A litter basket rises 350 between the hulls of our boat on a frame with four upright legs. Design the leg. Actuators carry the weight; the legs only keep the frame straight.

All heights are below the frame's top rail, with the lift down. The rail is 20 wide and the leg is welded under it. Two plastic forks on the hull guide the leg, at 27 to 67 and at 142 to 182. Their slots are 20.6 wide and 17 deep, open towards the basket, with 2 to be left free at the bottom. Both forks must still hold the leg at full lift. A crossbar, 15 x 25, is welded to the leg's inner face at 450, and it has to pass the lower fork.

A 50 kg catch may lie 200 off centre, fore or aft, which comes to 24.5 N m on each leg. The lower end is in the water most of the time. 400 a year.

At full lift the lower edge of the lower fork is 182 + 350 = 532 below the rail. The leg is 537 long, so it still fills that fork with 5 to spare. That also takes it past the crossbar.

Square tube suits the slots: 20 wide leaves 0.3 of play a side. It is 20 deep as well, so with 2 free at the bottom of a 17 slot it stands 5 proud, and the crossbar passes the lower fork.

With a 2 mm wall the section modulus is 787 mm³, and 24.5 N m gives 31 MPa. With the lift up, 377 of leg stands free above the forks and bends by about 1° at the rail, which I accept for a basket.

It is 6061 tube, sawn square at both ends and anodised after welding, as paint would rub off in the forks. The foot stays open, so water drains out and no vent hole is needed.

The part in CadQuery (millimetres):

```python
"""Lift leg."""

import cadquery as cq

PLATE = 3
BASKET_TOP = 740
FRAME_TUBE = (20, 30)
FRAME_WALL = 2
LEG = 20
LEG_FOOT = 170
FRAME_TOP = BASKET_TOP - PLATE
FRAME_UNDERSIDE = FRAME_TOP - FRAME_TUBE[1]


def box_tube(w, h, wall, length):
    """Makes a box section along x, about its middle."""
    return (
        cq.Workplane("YZ")
        .rect(w, h)
        .rect(w - 2 * wall, h - 2 * wall)
        .extrude(length / 2, both=True)
    )


w = LEG
h = LEG
wall = FRAME_WALL
length = FRAME_UNDERSIDE - LEG_FOOT

result = box_tube(w, h, wall, length)
```
